Two parallel linear axes carry trays of wafers into a steel cabinet. This beam holds up their inner ends.

- It spans between two steel columns, 150 mm square, whose inner faces are 4,150 mm apart. There is no support between them.
- Datum: mid-span, top face, which lies 1,035 mm above the floor.
- The axes cross it at ±1,150 mm. Each has two lugs 10 mm thick, with captive M8 × 20 screws 72 mm to either side of its own middle, on the beam's centre line.
- Each axis presses down with up to 1.25 kN.
- The beam may sag 2.5 mm under the axes.
- Indoors, dry, 60 a year.

This is a long, lightly loaded beam, so sag governs and not strength.

I use S235 rectangular tube, 120 × 60 × 6, standing 120 mm high and sawn to 4,150 mm so that both ends can be welded to the columns. With its ends held rigidly it would sag about 0.4 mm under the axes, its own weight included. With rigid ends the highest bending moment, at the columns, is 1.11 kN·m, which gives 20 MPa.

But the columns' walls give at the welds, and each milliradian that the beam's ends turn adds 0.72 mm of sag. That rules out square tube, 60 × 60 × 6. With rigid ends it would sag about 2.2 mm, but a wall 6 mm thick and 150 mm wide, loaded over 60 mm, would let its ends turn by roughly 4 milliradians. It would then sag about 5 mm, twice the limit. On walls no stiffer than that, the ends of the 120 mm tube turn by roughly 2.1 milliradians. So it sags about 0.4 + 2.1 × 0.72 = 1.9 mm, which has to be measured on the first frame. With a 3 mm wall it would sag about 2.5 mm, with nothing to spare.

The 6 mm wall also takes the screws directly. Four M8 threads in the top wall, at ±1,078 and ±1,222 mm, have nearly five turns each. The screws reach 10 mm below the lugs, so their tips end free inside the tube. No nuts, plates or inserts are needed.

The piece is drilled and tapped from one side only, then powder coated with the frame.

The model, in OpenSCAD:

```openscad
// Shuttle bearer. The origin is at mid-span, 30 mm below the datum on the top face; z points up.

$fn = 96;

eps = 0.01;
BOTH = [-1, 1];
TUBE_PITCH = 1150;
// Sections: width, height, wall
BEARER = [60, 120, 6];
COLUMN = [150, 150, 6];
STAGE_LUG = 12;
CROSS_PITCH = 2150;
STAGE_WIDTH = 120;
BOLT_D = 8;
DATUM_Z = 30; // the top face

bearer_length = 2 * CROSS_PITCH - COLUMN[1];
bolt_y = STAGE_WIDTH / 2 + STAGE_LUG;

module rounded(w, h, r) {
    offset(r = r) square([w - 2 * r, h - 2 * r], center = true);
}

module hollow_section(section) {
    w = section[0];
    h = section[1];
    wall = section[2];
    difference() {
        rounded(w, h, 2 * wall);
        rounded(w - 2 * wall, h - 2 * wall, wall);
    }
}

// Hollow section along x about its middle, with holes [x, y, d] in its +z wall.
module box_tube(length, section, top = []) {
    h = section[1];
    wall = section[2];
    difference() {
        rotate([90, 0, 90])
            linear_extrude(length, center = true)
                hollow_section(section);
        for (hole = top)
            translate([hole[0], hole[1], h / 2 - 2 * wall])
                cylinder(d = hole[2], h = 2 * wall + eps);
    }
}

module shuttle_bearer() {
    holes = [for (k = BOTH, j = BOTH) [k * TUBE_PITCH + j * bolt_y, 0, BOLT_D]];
    translate([0, 0, DATUM_Z - BEARER[1] / 2])
        box_tube(bearer_length, BEARER, top = holes);
}

shuttle_bearer();
```
